Ten heavy leads end in ring lugs on a drone's power board, and a lug that turns could short a 25 V battery able to give 150 A. This part keeps them apart. The board is 80 x 100 mm and is held by M3 screws on a 71 x 91 mm rectangle. From the board's centre (x, y in mm), six terminals stand at y = -2, x = ±6.5, ±20 and ±33, with their lugs pointing to +y. Two stand at (±27, -35) with lugs toward -y, and two at (±27, -19) with lugs pointing outward. Terminals are 6 mm high and the leads' axes lie 8 mm above the board. The aircraft vibrates in flight. Sixty are needed a year.

The guard is a comb. Five ribs stand midway between the six terminals in the row, which leaves lanes about 12 mm wide, and a cross wall behind them closes the lanes off from the other four. Further walls part the two front terminals from the two behind them and stand on both sides of the front lugs, so no lug can swing to its neighbour while they hold. On side strips 4.5 mm high throughout, the front walls would be too weakly held: on each side they would overlap the strip by only 1.6 x 1.2 mm in plan and 1 mm in height, and about 2 N from a lug at the outer wall's free end, 14 mm away, would break them off. Both side strips therefore rise to 13 mm above the board from y = -41 to y = -26.4, which joins the walls over their whole height and bears about 8 N there, and about 5.5 N at the inner wall's free end, 20 mm away.

The walls are 1.2 mm thick and run from 3.5 to 13 mm above the board, past the leads' axes at 8 mm on both sides. Only two side strips and four 2 mm pads touch the board. The pads sit under the board's own screws, so the guard adds no fasteners.

PA12 insulates and is tough enough for thin walls under vibration. Sintering builds the crossing walls in one piece without a tool, which suits 60 a year.

CAD program (CadQuery, mm):

```python
"""Terminal guard. It lies on the board's face, under the board's screws. The lugs of the six outlets, the row at y = -2, point to +y, the front pair's to -y, the other pair's outward."""

import cadquery as cq

WALL = 1.2
BOARD = (80, 100, 2)
BOARD_HOLES = (71, 91)
TERMINALS = {"plus": (-27, -35), "minus": (-27, -19), "to arming": (27, -35), "from arming": (27, -19), "right plus": (-20, -2), "right minus": (-33, -2),
             "pusher plus": (-6.5, -2), "pusher minus": (6.5, -2), "left plus": (20, -2), "left minus": (33, -2)}
GUARD_PAD = 2
GUARD_FROM = 3.5
GUARD_H = 13
CLEAR = {2: 2.4, 2.5: 2.9, 3: 3.4, 4: 4.5, 5: 5.5}


def wall(x0, x1, y0, y1, z0=GUARD_FROM, z1=GUARD_H):
    return cq.Workplane("XY").box(x1 - x0, y1 - y0, z1 - z0, centered=False).translate((x0, y0, z0))


edge, half = BOARD[0] / 2 + 0.4, WALL / 2
(main_x, front), (_, rear), (_, outlets) = (TERMINALS[name] for name in ("to arming", "from arming", "left plus"))
columns = sorted(x for x, y in TERMINALS.values() if y == outlets)
between_rows, behind, beside = (front + rear) / 2, outlets - 6.5, (rear - front) / 2 - 0.6

guard = (
    wall(edge - 1.6, edge, -BOARD_HOLES[1] / 2, BOARD_HOLES[1] / 2, 0, GUARD_FROM + 1)
    .union(wall(0, edge, behind - half, behind + half))
    .union(wall(edge - WALL, edge, behind, outlets + 12))
    .union(wall(main_x - beside - half, edge, between_rows - half, between_rows + half))
    .union(wall(main_x - beside - half, main_x - beside + half, front - 12, between_rows))
    .union(wall(main_x + beside - half, main_x + beside + half, front - 6, between_rows))
    # The side strip rises here, and holds the front walls over their whole height
    .union(wall(edge - 1.6, edge, front - 6, between_rows + half))
    .mirror("YZ", union=True)
)
for a, b in zip(columns, columns[1:]):
    guard = guard.union(wall((a + b) / 2 - half, (a + b) / 2 + half, behind, outlets + 14))

pads = (
    cq.Workplane("XY")
    .rect(*BOARD_HOLES, forConstruction=True)
    .vertices()
    .circle(4)
    .circle(CLEAR[3] / 2)
    .extrude(GUARD_PAD)
)

result = guard.union(pads)
```
